- Fixed ring of a joint drive: it holds the output bearing and the gear's toothed ring, and bolts to a leg link. Four per machine, 160 a year.
- Datum: the bearing's inboard face; z runs outboard, mm.
- Crossed roller bearing, 76 outside, z 0 to 8. A retainer ring, 95.5 across, clamps it with six M3 on an 86 circle and needs 0.15 of nip.
- Link: 96 bore, z 10 to 22; six M5 threads on a 108 circle.
- Toothed ring: 85 outside, z 21 to 28, twelve M3 on a 79 circle. It must be centred closely.
- Motor housing, 120 across, lands at z 26. The M5 screws pass through it too; three M3 between them hold it to this part.
- Turning inside: a 66 ring at z 8 to 10.5, then a 63.5 cup.
- Peak torque 110 Nm.

Everything that matters here is round and concentric, so the housing is turned from 6061 bar. Bearing seat and link pilot are cut in one chucking. The piece is then turned round in bored soft jaws for the gear seat, and the bolt circles follow on the mill.

The bearing seat is 7.85 mm deep for an 8 mm bearing, which gives the 0.15 mm of nip. Behind it the bore closes to 70 mm: a 3 mm shoulder for the outer ring, and still 2 mm clear of the turning ring. The wall round the bearing is 10 mm, with the retainer's M3 threads in its middle.

The gear seat is 5 mm deep. The toothed ring stands 2 mm proud of it and so centres the motor housing as well. At 110 Nm each of its twelve screws sees 110 / 0.0395 / 12 = 232 N. A 4 mm flange, 120 mm across, lies on the link and passes the torque to six M5 screws, 340 N each.

CAD program (FreeCAD, mm):

```python
"""Gear housing. z counts 16 more here than in the brief: the bearing's inboard face lies at z 16."""

import math
import FreeCAD as App
import Part
from FreeCAD import Vector

PITCH = {3: 0.5, 4: 0.7, 5: 0.8, 6: 1, 8: 1.25, 10: 1.5, 12: 1.75}
TAP_DRILL = {3: 2.5, 4: 3.3, 5: 4.2, 6: 5, 8: 6.8, 10: 8.5, 12: 10.2}
CLEAR = {3: 3.4, 4: 4.5, 5: 5.5, 6: 6.6, 8: 9}
LEAD = 0.5
PILOT_PLAY = 0.04
ROLLER_OD = 76
ROLLER_Z = (16, 24)
NIP = 0.15  # the seat is this much shallower than the bearing, so that the retainer's screws clamp the outer ring
HOUSING_D = 96
HOUSING_BORE = 70
FLANGE_D = 120
RING_Z = (26, 38)
SPLIT_Z = 42
GEAR_D = 85
SPLINE_Z = 37
RETAINER_BOLTS = (43, 6, 15)
SPLINE_BOLTS = (39.5, 12, 0)
MOUNT_BOLTS = (54, 6, 30)
HOUSING_BOLTS = (54, 3, 0)


def polar(r, angle):
    return (r * math.cos(math.radians(angle)), r * math.sin(math.radians(angle)))


def circle_of(bolts):
    r, count, first = bolts
    return [polar(r, first + 360 * k / count) for k in range(count)]


def chamfered(profile):
    """A half section of corners (diameter, z, chamfer) as plain points in the XZ plane."""
    plain_corners, out = [Vector(p[0] / 2, 0, p[1]) for p in profile], []
    for k, (p, given) in enumerate(zip(plain_corners, profile)):
        neighbours = (plain_corners[k - 1], plain_corners[(k + 1) % len(profile)])
        out += [p + (q - p).normalize() * given[2] for q in neighbours] if len(given) > 2 else [p]
    return out


def turned(profile):
    points = chamfered(profile)
    face = Part.Face(Part.makePolygon(points + points[:1]))
    return face.revolve(Vector(0, 0, 0), Vector(0, 0, 1), 360)


def plain(d, depth):
    return Part.makeCylinder(d / 2, depth, Vector(0, 0, -depth))


def drill_point(d, depth):
    return [(d, -depth), (0, -depth - d / 2 / math.tan(math.radians(70)))]


def tapped(m, depth):
    return turned([(0, 0), (m, 0), (m, -depth), (TAP_DRILL[m], -depth), *drill_point(TAP_DRILL[m], depth + 3 * PITCH[m])])


def holes(z, points, cutter, back=False):
    """Copies of the cutter that sink from level z at each point, downwards, or upwards from the back."""
    if back:
        cutter = cutter.rotated(Vector(0, 0, 0), Vector(1, 0, 0), 180)
    return [cutter.translated(Vector(x, y, z)) for x, y in points]


GEAR_HOUSING = [(ROLLER_OD, ROLLER_Z[0] + NIP, LEAD), (HOUSING_D - PILOT_PLAY, ROLLER_Z[0] + NIP, LEAD), (HOUSING_D - PILOT_PLAY, RING_Z[1]), (FLANGE_D, RING_Z[1], LEAD), (FLANGE_D, SPLIT_Z, LEAD),
                (GEAR_D, SPLIT_Z, LEAD), (GEAR_D, SPLINE_Z), (HOUSING_BORE, SPLINE_Z), (HOUSING_BORE, ROLLER_Z[1]), (ROLLER_OD, ROLLER_Z[1])]


def make_gear_housing():
    cutters = holes(ROLLER_Z[0] + NIP, circle_of(RETAINER_BOLTS), tapped(3, 6), back=True)
    cutters += holes(SPLINE_Z, circle_of(SPLINE_BOLTS), tapped(3, 8))
    cutters += holes(SPLIT_Z, circle_of(MOUNT_BOLTS), plain(CLEAR[5], SPLIT_Z - RING_Z[1]))
    cutters += holes(SPLIT_Z, circle_of(HOUSING_BOLTS), plain(3, SPLIT_Z - RING_Z[1]))
    return turned(GEAR_HOUSING).cut(cutters)


result = make_gear_housing()
Part.show(result)
```
